Hold a mated motor plug up against the underside of a skateboard's wooden deck, near the tail.

The plug is 60 long and 14 across, with a waist 12 across and 34.2 long in its middle. It lies along the board, touching the deck, with its axis 35.5 from the board's centre line. The deck's edge is at 48 and an open slot begins at 15. Between 15 and 28.5 the wood is only 9.5 thick.

The cable's loop moves with the steering and tugs the plug lengthwise. Expect spray and vibration. The plug must come free with a screwdriver for service. Two a board, 8,000 a year.

The clip uses the plug's own waist. At 34 long it fits between the shoulders with 0.2 to spare, so a tug on the cable meets a shoulder and doesn't rely on friction.

The plug's shoulders rest on the deck, which puts the waist's far side 13 below the wood. The groove is 12.6 deep, so tightening pinches the plug by 0.4 and stops it rattling.

Outside the plug there is too little wood before the edge for a screw. The clip therefore has one foot, on the inner side, 2.5 thick, with two countersunk holes 18 apart. Wood screws 3 × 10 reach 7.5 into the 9.5 of wood.

It is moulded in PA6, which is tough enough for the pinch. The mould parts at the face on the deck. The groove widens from 12 to 12.6 toward that face, and the outside tapers by 1.5°, so both halves release.

CAD program (OpenSCAD, mm):

```openscad
/*
Cable clip, as it hangs under the deck.

z = 0 is the deck's underside, and the clip reaches down to -z.
x = 0 is the plug's axis, 35.5 from the board's centre line, which lies toward -x.
y runs along the board, from the middle of the plug.
*/

$fn = 96;

CLIP_T = 2.5;
CLIP_L = 34;
PINCH = 0.4;
COUPLER_D = 14;
WAIST_D = 12;
CLIP_HOLES = [[-13.5, -9], [-13.5, 9]];
CLIP_H = (COUPLER_D + WAIST_D) / 2 - PINCH;
TAPER = 1.5;
SCREW_D = 2 * 1.7;
HEAD_D = 2 * 3;

r = WAIST_D / 2;
eps = 0.01;

// Half widths at z = 0 and z = -h; the walls run on above z = 0.
module u_profile(top, bottom, h, fillet) {
    up = 2 * fillet;
    rim = top + (top - bottom) * up / h;
    offset(r = fillet) offset(delta = -fillet)
        polygon([[-rim, up], [-bottom, -h], [bottom, -h], [rim, up]]);
}

module clip_block() {
    w = WAIST_D + 2 * CLIP_T + 0.6;
    h = CLIP_H + CLIP_T;
    deep = h + 1;
    end = CLIP_L / 2 - deep * tan(TAPER);

    intersection() {
        rotate([90, 0, 0])
            linear_extrude(CLIP_L + 2, center = true)
                u_profile(w / 2, w / 2 - h * tan(TAPER), h, WAIST_D / 2 + 2);
        // sloping ends, level top
        rotate([90, 0, 90])
            linear_extrude(2 * w, center = true)
                polygon([[-CLIP_L / 2, 0], [-end, -deep], [end, -deep], [CLIP_L / 2, 0]]);
    }
}

module plate() {
    translate([-18 / 2, 0, -CLIP_T])
        linear_extrude(CLIP_T)
            offset(r = 3) offset(delta = -3)
                square([18, CLIP_L - 4], center = true);
}

module groove() {
    rotate([90, 0, 0])
        linear_extrude(2 * CLIP_L, center = true)
            u_profile(r + 0.3, r, CLIP_H, r - 0.3);
}

// Countersunk from the plate's underside.
module screw_hole() {
    translate([0, 0, -CLIP_T - eps]) {
        cylinder(h = CLIP_T + 2 * eps, d = SCREW_D);
        cylinder(h = HEAD_D / 2 + eps, r1 = HEAD_D / 2 + eps, r2 = 0);
    }
}

difference() {
    union() {
        plate();
        clip_block();
    }
    groove();
    for (p = CLIP_HOLES)
        translate(p) screw_hole();
}
```
